Housing for two sliding spools: 45 L/min, 250 bar, tank side 25 bar; 3,000 a year. Datum: centre of the work-port face, x along the spools, z up.

Spools: 16 mm, y ±17.5, z 36, stroke ±5. Recesses at rest: x -3.5 to 3.5, and 22 to 30 each side. At rest pump oil crosses to tank; shifting feeds one work port and drains the other.

Ends, x ±45: 16 × 2 O-rings; M5 screws ±(11.5, 14.5) off each spool at -x, mirrored at +x.

G 3/8: work (±16.5, ±17.5), downward; pump y 68.5, tank y -58, both x 0, z 36.

Relief: M18 × 1.5 at x 60, y 50, z 36; 12 mm nose from x 14.5 to 8.5.

Load check: M20 × 1.5 plug, x 0, y 44, z 7; 9 mm seat, z 24.5.

M8 mounting bolts: (-35, 48), (35, -48); plate z 60.

So many crossing passages at 250 bar call for a casting. I choose ductile iron, sand cast round two cores and parted at the spools' height, so the cored bores lie in the parting.

From the middle outward each bore meets centre, feed, work port and tank. Tank lies outermost, so the O-rings see little more than the return line's 25 bar. Their glands are 19.2 mm wide, which squeezes the 2 mm cord by 20%.

Cores shift, so the timing flanks carry 1.5 mm of stock and are recessed from the bore to 20 mm diameter. The centre edges then lie at x ±1.5, 2 mm open at rest. The work ports are covered by 3 mm, between edges at 19 and 33.

At the port face the wall round a work port's thread is 4.7 mm, from radius 8.3 to 13. That is a thick wall, with its highest stress at the thread: 25 MPa × (13² + 8.3²) / (13² - 8.3²) = 59 MPa. Bolt heads sit in 19 mm recesses at z 32, and a third pad steadies the plate.

CAD program (CadQuery, mm):

```python
"""Body."""

import cadquery as cq
from math import cos, radians, sin, tan

M5 = (5, 0.8, 4.2)
M18 = (18, 1.5, 16.5)
M20 = (20, 1.5, 18.5)
G38 = (16.66, 1.337, 15.25)  # G 3/8 to ISO 228-1; ports to ISO 1179-1
POINT = 140  # drill point
STUD_L = 12
PITCH = 35
AXIS_Z = 36
BORE = 16
SPOOL_Y = (-PITCH / 2, PITCH / 2)
SCREW_Y = 11.5
SCREW_Z = 14.5
CAP_SCREWS = [(SCREW_Y, SCREW_Z), (-SCREW_Y, -SCREW_Z)]
BOX_SCREWS = [(-SCREW_Y, SCREW_Z), (SCREW_Y, -SCREW_Z)]
SCREW_TAP, SCREW_DRILL = 13.5, 15
END_X, SIDE_Y, BLOCK_Z, LUG_Z, SHOULDER_Z, DECK_Z, PAD_Z = 45, 37, 16, 30.5, 50.5, 56, 60
DRAFT, STOCK, BLEND, DECK_EDGE = 1.5, 2, 2, 7
CAST_X, FACED_Y = END_X + STOCK + 0.5, 35
BLOCK, STEP = (-CAST_X, CAST_X, -SIDE_Y, 40, 0), (0, CAST_X, 0, 47, 0)
FAR_PAD = [(-43, 34.5, 2.5), (-37, 34.5, 2), (-34, 31, 3), (35.5, 31, 6), (35.5, 56.5, 5), (-43, 56.5, 8)]
NEAR_PAD = [(27, -56, 7.5), (43, -56, 7.5), (43, -36, 2), (27, -36, 2)]
PLATE, SHOULDER, LUG = (-30, 42, -50.5, -20, 5), (-18, 36, -55, -25, 5), (25.5, 44.5, -57.5, -24, 9)
ELBOW, PORT_BLOCK, CHECK_BLOCK = (-43.5, 10, -45, -15, 12), (-35, 35, -32, 32, 10), (-23, 23, 10, 59.5, 9)
MOUNTS, MOUNT_D = [(-35, 48), (35, -48)], 9
MOUNT_SEAT_D, MOUNT_SEAT_Z = 19, 32  # for an M8 washer and a 13 mm socket
FOOT_AT, FOOT_D = (-22, -28.5), 12.5
STUB_AT, STUB_R, STUB_ANGLE = (-31.5, -50), 13.5, 28  # where the gate is cut off
BOSS_R, INLET_R, INLET_Y, OUTLET_Y, RELIEF_X, RELIEF_Y = 14.5, 15.5, 68.5, -58, 60, 50
PORT_X, PORT_BOSS_R, PORT_DRILL, SPOT_D, BASE_Z = 16.5, 13.5, 19.5, 28, 5.5
PORT_TAP = STUD_L + 5  # full thread for the stud, and room for the tap's lead
PORTS = [(x, y) for y in SPOOL_Y for x in (-PORT_X, PORT_X)]
GLAND_D, GLAND_MOUTH, GLAND_DEPTH = 19.2, 20.2, 3  # for a 16 x 2 O-ring
CHECK_Y, CHECK_FACE_Z, CHECK_SEAT_Z, CHECK_SEAT_D, CHECK_TAP = 44, 7, 24.5, 9, 14.5
NOSE_D, NOSE_MOUTH, NOSE_DEPTH, CAVITY_DEPTH, RELIEF_TAP = 12, 13.5, 56.5, 45.5, 25  # the relief's cavity
RING_LEAD = 30  # half angle of the cones that lead O-rings into their bores
INLET = cq.Plane((0, INLET_Y, AXIS_Z), xDir=(1, 0, 0), normal=(0, 1, 0))
OUTLET = cq.Plane((0, OUTLET_Y, AXIS_Z), xDir=(0, 0, 1), normal=(0, -1, 0))
RELIEF = cq.Plane((RELIEF_X, RELIEF_Y, AXIS_Z), xDir=(0, 1, 0), normal=(1, 0, 0))
CHECK = cq.Plane((0, CHECK_Y, CHECK_FACE_Z), xDir=(0, 1, 0), normal=(0, 0, -1))
STUB = cq.Plane((*STUB_AT, AXIS_Z), xDir=(0, 0, 1), normal=(-sin(radians(STUB_ANGLE)), -cos(radians(STUB_ANGLE)), 0))
CENTRE, BRIDGE, WORK, TANK = (3, 7.5), (13, 17.5), (22.5, 29.5), (34.5, 39)
EDGE_STOCK, EDGE_D, EDGE_W = 1.5, 20, 3
CENTRE_EDGE, FEED_EDGE, TANK_EDGE = CENTRE[0] - EDGE_STOCK, BRIDGE[1] + EDGE_STOCK, TANK[0] - EDGE_STOCK
EDGE_CUTS = [CENTRE_EDGE, BRIDGE[0] - EDGE_STOCK, FEED_EDGE - EDGE_W, TANK_EDGE]  # where each recess starts
RING_R, BAND, LEG_W, LEG_Z, CORE_D, CORE_EDGE, PRINT = 12, 7.5, 13, 12.5, 12, 1.5, 15
INLET_ROOM, OUTLET_ROOM = (34.5, 55), (-46, -33.5)
ARM_W, ARM_Z = 7, {-1: (30, 42), 1: (35, 44.5)}  # both tank galleries turn to the outlet, one above the bolt's seat
CHANNEL_Y, CHANNEL_Z, CHANNEL_R, RISER_Y = (30, 44), (17.5, 23), 10.5, 38  # from the load check to the bridge
CHAMBER_X, CHAMBER_D = 21.5, 21  # tank chamber round the relief


def spun(corners):
    """A round piece about Z, from (radius, height) corners."""
    return cq.Workplane("XZ").polyline(corners).close().revolve(360, (0, 0, 0), (0, 1, 0))


def placed(piece, *planes):
    """Copies of a piece, one on each plane."""
    return cq.Workplane().add([piece.val().moved(cq.Location(plane)) for plane in planes])


def end_face(side, y, z=AXIS_Z):
    """A plane that faces out of one end of the block."""
    return cq.Plane((side * END_X, y, z), xDir=(0, 0, -side), normal=(side, 0, 0))


def point(d):
    """Height of a drill's cone."""
    return d / 2 / tan(radians(POINT / 2))


def lead(widening):
    """Length over which an O-ring's lead-in widens by so much in diameter."""
    return widening / 2 / tan(radians(RING_LEAD))


def tapped(thread, tap, drill, flat=False):
    """A blind tapped hole, down from the origin."""
    r, core = thread[0] / 2, thread[2] / 2
    return spun([(0, 0), (r, 0), (r, -tap), (core, -tap), (core, -drill), (0, -drill - (0 if flat else point(2 * core)))])


def outline(corners):
    """A sketch from (x, y, radius) corners."""
    face = cq.Face.makeFromWires(cq.Wire.makePolygon([cq.Vector(x, y, 0) for x, y, _ in corners], close=True))
    for x, y, radius in corners:
        if radius:
            corner = min(face.Vertices(), key=lambda v: (v.Center() - cq.Vector(x, y, 0)).Length)
            face = face.fillet2D(radius, [corner])
    return cq.Sketch().face(face.outerWire())


def oblong(x0, x1, y0, y1, radius):
    return [(x0, y0, radius), (x1, y0, radius), (x1, y1, radius), (x0, y1, radius)]


def lump(corners, low, high, edge=0):
    """A part of the body: its outline at the parting, drafted down to low and up to high, its edges rounded."""
    plan = outline(corners)
    part = cq.Workplane()
    for z in (low, high):
        if z != AXIS_Z:
            part = part.union(cq.Workplane("XY", origin=(0, 0, AXIS_Z)).placeSketch(plan).extrude(z - AXIS_Z, taper=DRAFT))
    if edge:
        part = part.faces("|Z").edges().filter(lambda e: abs(e.Center().z - AXIS_Z) > 1).fillet(edge)
    return part


def boss(face, radius, length, flare=0):
    """A round boss that lies in the parting, with stock on its face; it widens by flare toward the body."""
    part = spun([(0, STOCK + 0.4), (radius, STOCK), (radius, -1), (radius + flare, -length / 2), (radius + flare, -length), (0, -length)])
    return placed(part.faces("<Z").edges().fillet(3), face)


def joint(body, part):
    """Joins a part to the body and selects the edges where they meet."""
    old = cq.Compound.makeCompound(body.edges().vals() + part.edges().vals())
    return body.union(part).edges().filter(
        lambda e: cq.Vertex.makeVertex(*e.positionAt(0.5).toTuple()).distance(old) > 0.001
    )


def body_casting():
    """The outside of the casting, with stock on the faces that are machined."""
    top = PAD_Z + STOCK
    # outlet end
    near = (
        joint(lump(oblong(*PLATE), LUG_Z, DECK_Z, 1.5), lump(oblong(*SHOULDER), LUG_Z - 0.5, SHOULDER_Z, 3.5))
        .filter(lambda e: e.Center().z > AXIS_Z + 4)
        .fillet(1.5)
        .union(boss(OUTLET, BOSS_R, 22, flare=3))
        .union(boss(STUB, STUB_R, 20, flare=1.5))
        .union(lump(oblong(*ELBOW), ARM_Z[-1][0] - 4.5, ARM_Z[-1][1] + 4.5, 5))
    )
    lug = joint(lump(oblong(*LUG), LUG_Z + 1, DECK_Z - 2.5, 3), lump(NEAR_PAD, AXIS_Z, top)).fillet(1.5)
    casting = (
        lump(oblong(*BLOCK), BLOCK_Z, DECK_Z)
        .union(lump(oblong(*STEP), BLOCK_Z, DECK_Z))
        .edges(cq.selectors.NearestToPointSelector((0, -SIDE_Y, DECK_Z)))
        .fillet(DECK_EDGE)
        .edges(cq.selectors.NearestToPointSelector((0, -SIDE_Y, BLOCK_Z)))
        .fillet(3)
        .edges(cq.selectors.NearestToPointSelector((CAST_X / 2, 47, DECK_Z)))
        .chamfer(5)
    )
    casting = (
        joint(casting, lump(FAR_PAD, LUG_Z, top))
        .filter(lambda e: e.Center().z > DECK_Z - 0.1)
        .fillet(BLEND + 0.5)
        .union(boss(INLET, INLET_R, 24))
        .union(boss(RELIEF, BOSS_R, RELIEF_X))
    )
    parts = cq.Workplane().add(near).add(lug)
    for plan in (PORT_BLOCK, CHECK_BLOCK):
        parts = parts.add(lump(oblong(*plan), BASE_Z, AXIS_Z, 1.5))
    casting = casting.union(parts)
    foot = cq.Solid.makeCone(FOOT_D / 2 + 0.3, FOOT_D / 2, top - DECK_Z + 1, cq.Vector(*FOOT_AT, DECK_Z - 1))
    casting = joint(casting, cq.Workplane(obj=foot)).fillet(BLEND)
    port_bosses = [
        cq.Solid.makeCone(PORT_BOSS_R - 0.5, PORT_BOSS_R, BLOCK_Z + STOCK + 1, cq.Vector(x, y, -STOCK)) for x, y in PORTS
    ]
    return casting.union(cq.Workplane().add(port_bosses))


def gallery(side, span, y, rings=(), z=(AXIS_Z - BAND, AXIS_Z + BAND)):
    """A flat passage across the spools, on one side of the middle, with a ring round each bore that it serves."""
    plan = outline(oblong(*y, *z, 2))
    if rings:
        plan = plan.push([(centre, AXIS_Z) for centre in rings]).circle(RING_R).clean()
    return (
        cq.Workplane("YZ", origin=(side * span[0], 0, 0))
        .placeSketch(plan)
        .extrude(side * (span[1] - span[0]))
        .faces("|X")
        .edges()
        .fillet(CORE_EDGE)
    )


def main_core():
    """The sand that forms the bores and galleries, with its prints."""
    near, far = SPOOL_Y
    core = gallery(1, CENTRE, (far, INLET_ROOM[0] + 4), [far])  # inlet to the far spool
    core = core.union(gallery(-1, CENTRE, (near, far), SPOOL_Y))  # far spool to near spool
    core = core.union(gallery(1, CENTRE, (OUTLET_ROOM[1] - 4, near), [near]))  # near spool to the outlet
    for room in (INLET_ROOM, OUTLET_ROOM):
        core = core.union(gallery(1, (-CENTRE[1], CENTRE[1]), room))
    for side in (-1, 1):
        core = core.union(gallery(side, BRIDGE, (near, RISER_Y), SPOOL_Y))
        for y in SPOOL_Y:
            core = core.union(gallery(side, WORK, (y - LEG_W / 2, y + LEG_W / 2), [y], (LEG_Z, AXIS_Z)))
        core = core.union(gallery(side, TANK, (near, RELIEF_Y if side > 0 else far), SPOOL_Y))
        inner, outer, (low, high) = OUTLET_ROOM[1], OUTLET_ROOM[1] - ARM_W, ARM_Z[side]
        turn = [(0, outer, 0), (TANK[1], outer, 10), (TANK[1], near - 4, 0), (TANK[0], near - 4, 0), (TANK[0], inner, 4.5), (0, inner, 0)]
        core = core.union(
            cq.Workplane("XY", origin=(0, 0, low))
            .placeSketch(outline([(side * x, y, r) for x, y, r in turn]))
            .extrude(high - low)
            .faces("|Z")
            .edges()
            .fillet(CORE_EDGE)
        )
    for y in SPOOL_Y:
        core = core.union(
            cq.Workplane(end_face(1, y)).workplane(offset=PRINT).circle(CORE_D / 2).extrude(-2 * (END_X + PRINT))
        )
    core = core.union(
        cq.Workplane("YZ", origin=(CHAMBER_X, RELIEF_Y, AXIS_Z)).circle(CHAMBER_D / 2).extrude(TANK[1] - CHAMBER_X)
    )
    for mouth, depth in ((INLET, PORT_DRILL), (OUTLET, PORT_DRILL), (RELIEF, RELIEF_X - TANK[0])):
        core = core.union(cq.Workplane(mouth).workplane(offset=PRINT).circle(CORE_D / 2).extrude(-(PRINT + depth)))
    return core


def bridge_core():
    """The sand that joins both legs of the bridge under the inlet, with its print in the load check's hole."""
    plan = outline(oblong(-BRIDGE[1], BRIDGE[1], *CHANNEL_Y, 2)).push([(0, CHECK_Y)]).circle(CHANNEL_R).clean()
    core = cq.Workplane("XY", origin=(0, 0, CHANNEL_Z[0])).placeSketch(plan).extrude(CHANNEL_Z[1] - CHANNEL_Z[0])
    for side in (-1, 1):
        core = core.union(gallery(side, BRIDGE, (CHANNEL_Y[0] - 2, RISER_Y), z=(CHANNEL_Z[1] - 3, AXIS_Z)))
    return core.union(
        cq.Solid.makeCone(
            CORE_D / 2 - 0.7,
            CORE_D / 2,
            PRINT + CHANNEL_Z[0] - CHECK_FACE_Z,
            cq.Vector(0, CHECK_Y, CHECK_FACE_Z - PRINT),
        )
    )


def spool_bore():
    """Half of a spool's bore, down from the end face, with its O-ring gland and the recesses at its control edges."""
    r = BORE / 2
    corners = [
        (0, 0),
        (GLAND_MOUTH / 2, 0),
        (GLAND_D / 2, -lead(GLAND_MOUTH - GLAND_D)),
        (GLAND_D / 2, -GLAND_DEPTH),
        (GLAND_MOUTH / 2 - GLAND_DEPTH * tan(radians(RING_LEAD)), -GLAND_DEPTH),
        (r, -lead(GLAND_MOUTH - BORE)),
    ]
    for x in reversed(EDGE_CUTS):
        low, high = x - END_X, x - END_X + EDGE_W
        corners += [(r, high), (EDGE_D / 2, high), (EDGE_D / 2, low), (r, low)]
    return spun([*corners, (r, -END_X), (0, -END_X)])


def make_body():
    main = main_core()
    body = body_casting().cut(cq.Workplane().add(main).add(bridge_core().cut(main)))
    # Machined faces
    pads = cq.Plane((0, 0, PAD_Z), xDir=(1, 0, 0), normal=(0, 0, 1))
    base = cq.Plane((0, 0, 0), xDir=(1, 0, 0), normal=(0, 0, -1))
    for face in (pads, base, end_face(-1, 0), RELIEF, OUTLET, STUB):
        body = body.cut(cq.Workplane(face).rect(400, 400).extrude(100))
    body = body.cut(
        cq.Workplane("XY").box(PRINT + STOCK, FACED_Y - OUTLET_Y, PAD_Z, centered=False).translate((END_X, OUTLET_Y, 0))
    )
    for face in (INLET, CHECK):
        body = body.cut(cq.Workplane(face).circle(SPOT_D / 2).extrude(2 * STOCK))
    # Bolt holes
    seats = cq.Workplane("XY", origin=(0, 0, MOUNT_SEAT_Z)).pushPoints(MOUNTS)
    body = body.cut(seats.circle(MOUNT_D / 2).extrude(PAD_Z))
    seats = cq.Workplane("XY", origin=(0, 0, MOUNT_SEAT_Z)).pushPoints(MOUNTS)
    body = body.cut(seats.circle(MOUNT_SEAT_D / 2).extrude(-MOUNT_SEAT_Z))
    # Spool bores with their control edges and O-ring glands, and the screw holes for boxes and caps
    for side, screws in ((1, BOX_SCREWS), (-1, CAP_SCREWS)):
        body = body.cut(placed(spool_bore(), *[end_face(side, y) for y in SPOOL_Y]))
        holes = [end_face(side, y + a, AXIS_Z + b) for y in SPOOL_Y for a, b in screws]
        body = body.cut(placed(tapped(M5, SCREW_TAP, SCREW_DRILL), *holes))
    # Ports
    ports = [cq.Plane((x, y, 0), xDir=(1, 0, 0), normal=(0, 0, -1)) for x, y in PORTS]
    body = body.cut(placed(tapped(G38, PORT_TAP, PORT_DRILL, flat=True), INLET, OUTLET, *ports))
    # Cavities of the relief and the load check
    body = body.cut(placed(tapped(M18, RELIEF_TAP, CAVITY_DEPTH, flat=True), RELIEF))
    nose = spun(
        [
            (0, -CAVITY_DEPTH),
            (NOSE_MOUTH / 2, -CAVITY_DEPTH),
            (NOSE_D / 2, -CAVITY_DEPTH - lead(NOSE_MOUTH - NOSE_D)),
            (NOSE_D / 2, -NOSE_DEPTH),
            (0, -NOSE_DEPTH),
        ]
    )
    body = body.cut(placed(nose, RELIEF))
    body = body.cut(placed(tapped(M20, CHECK_TAP, CHECK_SEAT_Z - CHECK_FACE_Z, flat=True), CHECK))
    return body.cut(cq.Workplane(CHECK).circle(CHECK_SEAT_D / 2).extrude(-(AXIS_Z - CHECK_FACE_Z)))


result = make_body()
```
